Users bolt their grippers to this part, at the lower end of a palletizing robot.

Tool side: ISO 9409-1-160-6-M10, which means a 100 mm centring bore, six M10 threads on a 160 mm circle and a 10 mm locating pin on the same circle.

Robot side: a drive's output, a spigot of 128 mm that stands 10 mm out of a case 200 mm across. It has six M10 threads on a 76 mm circle and a 10 mm pin hole at radius 55, in line with one of the threads. The case doesn't turn, so nothing may rub on it.

The load is 180 kg. The drive's peak torque is 1,030 N m, in both directions, many times an hour. Grippers are changed often, so the threads must last. 400 a year.

Frequent gripper changes wear threads, which rules out aluminium. C45 steel, turned from a sawn blank and then drilled, serves both faces; blackening protects it.

The thickness follows from the screws that hold it to the drive. Their heads must lie below the floor of the 100 mm centring bore: 8 mm of bore, 11 of counterbore and 11 left to clamp make 30 mm. That also leaves room for M10 threads 18 mm deep from the tool side.

Six M10 screws of grade 10.9, at about 40 kN each, hold 6 x 40,000 x 0.15 x 0.038 m = 1,370 N m by friction, more than the 1,030 N m peak. The pin only sets the angle.

A 7 mm skirt fits over the 128 mm spigot and centres the flange. The spigot stands out 10 mm, so 3 mm of air remain to the case. The outside matches the case at 200 mm.

CAD program (CadQuery, mm):

```python
"""Tool flange."""

import math
import cadquery as cq

WRIST_DROP = 245
LEAD_IN = 1  # chamfer at seats and spigots
DOWEL_D, DOWEL_LENGTH = 10, 24  # ISO 2338
A6_REDUCER_OUT = 128
A6_DOWEL = (-55, 0)
A6_OUT_Z = -215
FLANGE_D, FLANGE_STEP, FLANGE_SKIRT = 200, (188, 6), 7
FLANGE_CIRCLE, FLANGE_PILOT = 160, (100, 8)  # ISO 9409-1-160-6-M10
FLANGE_THICK = WRIST_DROP + A6_OUT_Z
FLANGE_BORE = 30
A6_OUT_CIRCLE = 76
M10_PITCH, M10_TAP_DRILL, M10_CLEARANCE = 1.5, 8.5, 11
M10_HEAD = 16  # ISO 4762


def blind_hole(d, depth, thread=0, thread_depth=0):
    """A drilled hole with its point, downwards from the origin."""
    over, point = 0.5, d / 2 * math.tan(math.radians(20))
    mouth = [(d / 2, over)]
    if thread:
        mouth = [(thread / 2, over), (thread / 2, -thread_depth), (d / 2, -thread_depth)]
    return (
        cq.Workplane("XZ")
        .polyline([(0, over), *mouth, (d / 2, -depth), (0, -depth - point)])
        .close()
        .revolve(360, (0, 0, 0), (0, 1, 0))
        .val()
    )


def make_tool_flange():
    c = LEAD_IN
    bore, pilot, step = FLANGE_BORE / 2, FLANGE_PILOT[0] / 2, FLANGE_STEP[0] / 2
    rim, seat = FLANGE_D / 2, A6_REDUCER_OUT / 2
    top = FLANGE_THICK + FLANGE_SKIRT

    # half section with its outside corners broken
    body = (
        cq.Workplane("XZ")
        .polyline([
            (bore, FLANGE_PILOT[1] + c), (bore + c, FLANGE_PILOT[1]),
            (pilot, FLANGE_PILOT[1]),
            (pilot, c), (pilot + c, 0),
            (step - c, 0), (step, c),
            (step, FLANGE_STEP[1]),
            (rim - c, FLANGE_STEP[1]), (rim, FLANGE_STEP[1] + c),
            (rim, top - c), (rim - c, top),
            (seat + c, top), (seat, top - c),
            (seat, FLANGE_THICK),
            (bore + c, FLANGE_THICK), (bore, FLANGE_THICK - c),
        ])
        .close()
        .revolve(360, (0, 0, 0), (0, 1, 0))
    )

    # screw holes to the reducer, with the heads sunk in the pilot
    pilot_floor = cq.Workplane("XY", origin=(0, 0, FLANGE_PILOT[1])).workplane(invert=True)
    body = (
        body.copyWorkplane(pilot_floor)
        .polarArray(A6_OUT_CIRCLE / 2, 0, 360, 6)
        .cboreHole(M10_CLEARANCE, M10_HEAD + 2, 11)
    )

    # tapped holes and dowel hole for the tool
    tapped = blind_hole(M10_TAP_DRILL, 18 + 3 * M10_PITCH, 10, 18)
    dowel = blind_hole(DOWEL_D, DOWEL_LENGTH / 2 + 1)
    tool_face = cq.Workplane("XY").workplane(invert=True)
    body = body.cut(
        tool_face.polarArray(FLANGE_CIRCLE / 2, 30, 360, 6).eachpoint(lambda loc: tapped.moved(loc), True)
    )
    body = body.cut(
        tool_face.pushPoints([(FLANGE_CIRCLE / 2, 0)]).eachpoint(lambda loc: dowel.moved(loc), True)
    )

    # dowel hole for the reducer
    return body.cut(cq.Workplane(obj=dowel).translate((*A6_DOWEL, FLANGE_THICK)))


result = make_tool_flange()
```
